This part joins the tops of a folding drone's two front arm hinges and carries what lies above them. Datum: centreline, y aft, z up from the ground.

- Hinge caps at (±23, -51) end at z 41.6. On each stands a key 4.4 wide, 7.6 long fore and aft at its foot, and 1.6 high; its front and rear ends slope in at 25° from upright.
- Body posts at (±18.7, -42.5) and (±20, -20.8) end at z 41.65, with pilots for 1.7 mm screws.
- Flight board: underside z 45.6, 1.7 screws at (±13.5, -39.5) and (±13.5, -21.5).
- Receiver: same height, 1.4 screws at (±9.5, -64) and (±9.5, -46).
- Top cover's 1.7 screws at (±20, -60), seat z 46.2, and (±20.5, -25), seat z 47.5.
- Two camera dampers with 3 mm necks, for a 1.2 mm plate, at (±13.5, -68).
- Camera wires rise to z 41 at (0, -56), then run aft.
- Each front arm's wires loop up to about z 40 at (±20, -31), and need room above.
- Brow cameras, 5 mm across, lie fore and aft at x ±19, z 43.4, and reach back to y -68.2. Their sockets end at y -69.8; they are 7.6 mm across from there forward to y -72.2, then widen to 10.4 mm at y -76.4.

A rotor's 2.4 N, 73 mm from its hinge, must be held. 30,000 a year.

Each rotor puts 2.4 x 73 = 175 N mm on its hinge. Over roughly 16 mm between the hinge's two ends that is about 11 N sideways at the cap, so this is a structural part. I mould it in PA6-GF30.

The base is a flat 1.2 mm plate from z 41.65 to 42.85, which is also what the dampers' necks need. Over each hinge a raised block gives the key a closed pocket with 0.05 mm of play and 1.2 mm of roof. From there to the nearest body post the plate is thickened to z 44, as the side force takes that way. Two long ribs and a cross rib, 2 mm high, stiffen the rest.

Boards and cover stand on posts moulded to their heights. A window 13 mm wide leaves room over the bend of the camera's wires, and a larger one lies under the flight board. All posts and ribs point up, so one half of the mould forms them.

Beside the dampers the plate's edge has a step. A plain edge from (±14.8, -73.8) to (±15.4, -67.5) would leave only 0.34 mm outside each hole, which may not fill and can tear. It would also pass the brow cameras' sockets by less than 0.1 mm, and might touch them. So the edge runs straight from (±14.5, -73.8) to (±15.1, -69.5), steps out there to x ±16.2, and goes back to y -66.17, where it slants outward. That leaves 1.2 mm beside the hole, 0.7 mm at the step's inner corner, 0.3 mm to the brow camera, and at least 0.18 mm to its socket.

The part in build123d (millimetres):

```python
"""Hinge bridge."""

import math
from functools import cache
from build123d import *

WALL = 1.2
DRAFT = 0.7
BOSS, PILOT, CLEAR, WELL = 3.8, 1.35, 1.9, 3.6  # for 1.7 thread-forming screws
SMALL_BOSS = 3.2
SMALL_PILOT = 1.1
FRONT_HINGE = (23, -51)
REAR_LEAN = 24  # the rear hinges lean forward, so that those arms fold in under the front ones
TOP_SEAM = 47.5
BRIDGE_SCREWS = [(18.7, -42.5), (20, -20.8)]
NOSE_Y = -76.4
COVER_SCREWS = [(20, -60), (20.5, -25)]
FRONT_ARM_Z = (26.7, 27.9, 33.4, 40.2)  # underside, seam, crease, top
KNUCKLE_H = 13.5
HINGE_FLANGE_T = 1.4
HINGE_KEY = (4.4, 7.6, 1.6)
BRIDGE_Z, BRIDGE_PAD = (41.65, 42.85), 44
CRADLE_Z = (37.25, 38.45)
DAMPERS = [(13.5, -68, CRADLE_Z[1]), (16.4, -38.6, 17.8)]  # each from the face that it stands on
DAMPER_NECK = 3
FLIGHT_Z = 45.6
FLIGHT_SCREWS = [(13.5, -39.5), (13.5, -21.5)]
RECEIVER_Z = 45.6
RECEIVER_SCREWS = [(9.5, -64), (9.5, -46)]


def outline(points, z=0, at=Plane.XY):
    """A closed wire through corners (x, y) or (x, y, radius)."""
    spots, corners, edges = [Vector(*p[:2], z) for p in points], [], []
    for k, (spot, point) in enumerate(zip(spots, points)):
        back, on = spots[k - 1] - spot, spots[(k + 1) % len(spots)] - spot
        if len(point) == 2 or not point[2]:
            corners.append([spot])
            continue
        half = math.radians(back.get_angle(on)) / 2
        reach = min(point[2] / math.tan(half), 0.49 * back.length, 0.49 * on.length)
        back, on = back.normalized(), on.normalized()
        corners.append([spot + back * reach, spot + (back + on).normalized() * reach * (1 - math.sin(half)) / math.cos(half), spot + on * reach])
    for corner, following in zip(corners, corners[1:] + corners[:1]):
        edges += [Edge.make_three_point_arc(*corner)] if len(corner) == 3 else []
        edges.append(Edge.make_line(corner[-1], following[0]))
    return at * Wire(edges)


def inset(points, by):
    """The corners of an outline that lies so far inside the given one."""
    spots, moved = [Vector(*p[:2]) for p in points], []
    sense = math.copysign(1, sum(a.cross(b).Z for a, b in zip(spots, spots[1:] + spots[:1])))
    for k, (spot, point) in enumerate(zip(spots, points)):
        a, b = (spot - spots[k - 1]).normalized(), (spots[(k + 1) % len(spots)] - spot).normalized()
        to = spot + Vector(-a.Y - b.Y, a.X + b.X) * (sense * by / (1 + a.dot(b)))
        radius = max(point[2] - by * sense * math.copysign(1, a.cross(b).Z), 0.3) if len(point) > 2 and point[2] else 0
        moved.append((to.X, to.Y, radius))
    return moved


def flipped(points):
    return [(-p[0], *p[1:]) for p in points]


def whole(half):
    """A half outline with its mirror image."""
    return [*half, *flipped([p for p in half[::-1] if p[0]])]


def rect(x0, x1, y0, y1, radius=0):
    return [(x0, y0, radius), (x1, y0, radius), (x1, y1, radius), (x0, y1, radius)]


def stack(*levels, at=Plane.XY, ruled=True):
    """A loft through levels (height, corners)."""
    return Solid.make_loft([outline(points, z, at) for z, points in levels], ruled)


def rise(length, angle=DRAFT):
    return abs(length) * math.tan(math.radians(angle))


def prism(points, root, tip, draft=0, at=Plane.XY):
    """An outline drawn from root to tip, narrowing by its draft."""
    if draft:
        return stack((root, points), (tip, inset(points, rise(tip - root, draft))), at=at)
    return Solid.extrude(Face(outline(points, root, at)), at.z_dir * (tip - root))


def rib(x0, x1, y0, y1, root, tip, radius=0):
    return prism(rect(x0, x1, y0, y1, radius), root, tip, DRAFT)


def turned(profile, at=Plane.XY):
    """Corners (r, z) turned about the plane's normal."""
    return at * Solid.revolve(Face(outline(profile, at=Plane.XZ)), 360, Axis.Z)


def post(x, y, root, tip, d, draft=DRAFT, at=Plane.XY):
    """A round boss or core pin, d across at its tip."""
    return turned([(0, root), (d / 2 + rise(tip - root, draft), root), (d / 2, tip), (0, tip)], at.moved(Location()).shift_origin(at.from_local_coords((x, y, 0))))


def pin(x, y, z0, z1, d, at=Plane.XY):
    return post(x, y, z0, z1, d, 0, at)


def both(*solids):
    """Features of the left side, with those of the right."""
    return [s for solid in solids for s in (solid, solid.mirror(Plane.YZ))]


def cut(*tools):
    add([solid for tool in tools for solid in tool.solids()], mode=Mode.SUBTRACT)


def join(*features):
    add([solid for feature in features for solid in feature.solids()])


FRONT_SEAT = Location((*FRONT_HINGE, FRONT_ARM_Z[0]))
CAP_FOOT = KNUCKLE_H + 0.02
CAP_TOP = CAP_FOOT + HINGE_FLANGE_T


def hinge_key(play=0):
    """The key on a hinge cam or cap, standing on z = 0; its ends slope so that it goes in upright or leaning."""
    wide, long, high = HINGE_KEY
    run = rise(high + play, REAR_LEAN + 1)
    return stack((0, rect(-wide / 2 - play, wide / 2 + play, -long / 2 - play, long / 2 + play)), (high + play, rect(-wide / 2 - play, wide / 2 + play, run - long / 2 - play, long / 2 + play - run)))


@cache
def make_hinge_bridge():
    """Holds the front hinges from above, and carries the gimbal, the receiver and the flight board."""
    (low, high), (hinge_x, hinge_y) = BRIDGE_Z, FRONT_HINGE
    ear_x, ear_y, _ = DAMPERS[0]
    # Behind each brow camera's socket the edge steps out, for a full wall beside the damper's hole
    plan = whole([(0, NOSE_Y + 1.8, 60), (ear_x + 1, NOSE_Y + 2.6, 1), (ear_x + 1.6, ear_y - 1.5), (ear_x + 2.7, ear_y - 1.5), (ear_x + 2.7, ear_y + 1.83), (ear_x + 4, ear_y + 4), (23, -63, 2), (26.5, -55, 2), (26.5, -45.7), (20, -45.7), (20, -44.8), (23.3, -33, 2), (23.3, -17.4, 1)])
    with BuildPart() as bridge:
        extrude(Face(outline(plan, low)), high - low, dir=(0, 0, 1))
        join(*both(rib(hinge_x - 3.4, hinge_x + 3.4, hinge_y - 4.6, hinge_y + 5.1, high, low + HINGE_KEY[2] + WALL, 1), rib(15.4, 16.6, -63, -26, high, high + 2)), rib(-20, 20, -51.6, -50.4, high, high + 2))
        # The plate is doubled from each hinge to its screw
        join(*both(prism([(16, hinge_y), (19.9, hinge_y), (19.9, -44.8), (20.85, -41), (19.6, -38.5, 1), (16, -38.5)], high, BRIDGE_PAD, 1)))
        join(*both(*[post(x, y, high, FLIGHT_Z, BOSS) for x, y in FLIGHT_SCREWS], *[post(x, y, high, RECEIVER_Z, SMALL_BOSS) for x, y in RECEIVER_SCREWS],
                   post(*BRIDGE_SCREWS[1], high, BRIDGE_PAD, BOSS + 0.4), post(*COVER_SCREWS[0], high, TOP_SEAM - 1.3, BOSS), post(*COVER_SCREWS[1], high, TOP_SEAM, BOSS)))
        cut(*both(FRONT_SEAT * Pos(Z=CAP_TOP) * hinge_key(0.05), pin(ear_x, ear_y, low, high, DAMPER_NECK), *[tool for x, y in BRIDGE_SCREWS for tool in (pin(x, y, low, BRIDGE_PAD, CLEAR), post(x, y, 46, BRIDGE_PAD, WELL))],
                  *[pin(x, y, low, 50, PILOT) for x, y in FLIGHT_SCREWS + COVER_SCREWS], *[pin(x, y, low, 50, SMALL_PILOT) for x, y in RECEIVER_SCREWS],
                  prism(rect(17.2, 21.6, -35, -28.2, 1), low, high)),
            prism(rect(-10, 10, -41, -21, 3), low, high), prism(rect(-6.5, 6.5, -63, -53.5, 2), low, high))
    return bridge.part


result = make_hinge_bridge()
```
